- Job: closes a quadcopter's body from above and carries its 850 g battery, which is strapped on.
- Datum: body centre, nose toward -y, underside of this plate.
- Standoffs beneath, each with an M3 thread: (±14.8, -86), (±16.5, ±25.2), (±11.5, 108).
- Two camera cheeks: tabs 13.4 mm long, 2 mm thick and 1.9 mm high, centred at (±10.5, -72.8).
- The camera between them tilts up to 40 degrees about y = -74 and looks forward.
- Two battery leads, 4.4 mm thick and side by side, rise through the plate's level near y = 105.
- Propeller tips pass 39 mm either side of the centreline.
- Every gram counts against the load carried. 2,000 a year.

The battery is light, so 2 mm of 7075-T6 sheet does, on eight standoffs. The plate is 201 mm long and 39 mm wide, well inside the propeller tips.

Four slanted slots near the middle take the battery strap. A notch 13 mm wide in the tail lets both leads up without bending them round the edge. At the nose, the front edge is drawn back to y = -82 in the middle, so the plate hides less of the tilted camera's view.

Eight pockets, 1 mm deep, take out mass. They lie in the underside, which leaves the battery's side plain; every other cut goes right through, so the sheet is clamped once, underside up, and drilled, pocketed and routed from there. A rectangular window and five chevron openings complete the outline.

CAD program (CadQuery, mm):

```python
"""Top plate."""

import cadquery as cq

M3_CLEAR = 3.2
TOP_T = 2
CHEEK_T = 2
CORNERS = [(1, -1), (-1, -1), (-1, 1), (1, 1)]  # front left, front right, rear right, rear left
NOSE_POST, MID_POST, TAIL_POST = (14.8, -86), (16.5, 25.2), (11.5, 108)
TAIL_X = 15
TAIL_Y = 111.7
TOP_NOSE_X, TOP_X, TOP_TAIL_X = 18, 19.7, 16.5
TOP_FRONT_Y, TOP_STEPS_Y = -89.6, (-48, -42, 57, 80)
TOP_SCALLOP = [(5, -82), (12, TOP_FRONT_Y)]
LEAD_NOTCH_X, LEAD_NOTCH_Y = 6.5, 99.5
WINDOW_Y, WINDOW_W, WINDOW_L = -53.3, 17, 9.6
RHOMB_X, RHOMB_W, RHOMB_L, RHOMB_LEAN, RHOMB_Y = 7.4, 5.6, 10.6, 2.6, (-25.2, 17.3)
CHEVRONS = [(-12, 3), (-3, 3), (45, 3.4), (63.5, 3.4), (80, 3.4)]  # apex, width
CHEVRON_X, CHEVRON_SWEEP = 9.3, 5
POCKET_FLOOR, POCKET_R = 1, 2.4  # lightening pockets in the undersides, each as x of its middle, width, y from, y to
TOP_POCKETS = [(0, 15, -80, -60), (0, 30, -46.5, -33.5), (14.5, 5, -20, 20), (0, 24, 25.5, 42), (0, 30, 52.5, 60.5), (0, 26, 71, 77), (0, 25, 87.5, 97.5)]
CAMERA_W = 19
CHEEK_X = CAMERA_W / 2 + CHEEK_T / 2
TAB_Y = -72.8
TAB_SLOT_L = 15
TAB_SLOT_W = 2.2


def four(x, y):
    return [(side * x, end * y) for side, end in CORNERS]


def pair(x, y):
    return [(x, y), (-x, y)] if x else [(x, y)]


def both_sides(half):
    """Corners (x, y, radius) of a whole outline from those of its +x half."""
    return half + [(-x, y, r) for x, y, r in reversed(half) if x]


def rounded(corners):
    """The plate-thick solid inside corners (x, y, radius)."""
    outline = cq.Wire.makePolygon([cq.Vector(x, y, 0) for x, y, _ in corners], close=True)
    face = cq.Face.makeFromWires(outline)
    for x, y, radius in corners:
        if radius:
            corner = min(face.Vertices(), key=lambda v: (v.Center() - cq.Vector(x, y, 0)).Length)
            face = face.fillet2D(radius, [corner])
    return cq.Workplane("XY").newObject([face.outerWire()]).toPending().extrude(TOP_T)


def rounded_boxes(points, width, length, height, radius):
    """Boxes standing on z = 0 with rounded upright edges."""
    return (
        cq.Workplane("XY")
        .pushPoints(points)
        .box(width, length, height, centered=(True, True, False))
        .edges("|Z")
        .fillet(radius)
    )


NOSE_POSTS, MID_POSTS, TAIL_POSTS = pair(*NOSE_POST), four(*MID_POST), pair(*TAIL_POST)

half = [(*TOP_SCALLOP[0], 4), (*TOP_SCALLOP[1], 2), (TOP_NOSE_X + 0.3, TOP_FRONT_Y, 3.2),
        *[(x, y, 8) for x, y in zip((TOP_NOSE_X - 0.3, TOP_X, TOP_X, TOP_TAIL_X), TOP_STEPS_Y)],
        (TAIL_X, TAIL_Y, 3.3), (LEAD_NOTCH_X, TAIL_Y, 3.3), (LEAD_NOTCH_X, LEAD_NOTCH_Y, 5)]
top = (
    rounded(both_sides(half))
    .pushPoints(pair(CHEEK_X, TAB_Y))
    .slot2D(TAB_SLOT_L, TAB_SLOT_W, 90)
    .cutThruAll()
    .cut(rounded_boxes([(0, WINDOW_Y)], WINDOW_W, WINDOW_L, TOP_T, 1))
)
for y, lean in zip(RHOMB_Y, (RHOMB_LEAN, -RHOMB_LEAN)):  # strap slots
    for side in (1, -1):
        top = top.cut(rounded([(side * (RHOMB_X + i * RHOMB_W / 2), y + (j * RHOMB_L + i * lean) / 2, 0.9) for i, j in CORNERS]))
for y, w in CHEVRONS:
    slot = [(0, y - w / 2, 4), (CHEVRON_X, y + CHEVRON_SWEEP - w / 2, 1), (CHEVRON_X - w / 3, y + CHEVRON_SWEEP + w / 3, 1), (0, y + w / 2 + 0.2, 2)]
    top = top.cut(rounded(both_sides(slot)))
top = top.pushPoints(NOSE_POSTS + MID_POSTS + TAIL_POSTS).circle(M3_CLEAR / 2).cutThruAll()
for x, width, start, end in TOP_POCKETS:
    top = top.cut(rounded_boxes(pair(x, (start + end) / 2), width, end - start, TOP_T - POCKET_FLOOR, POCKET_R))

result = top
```
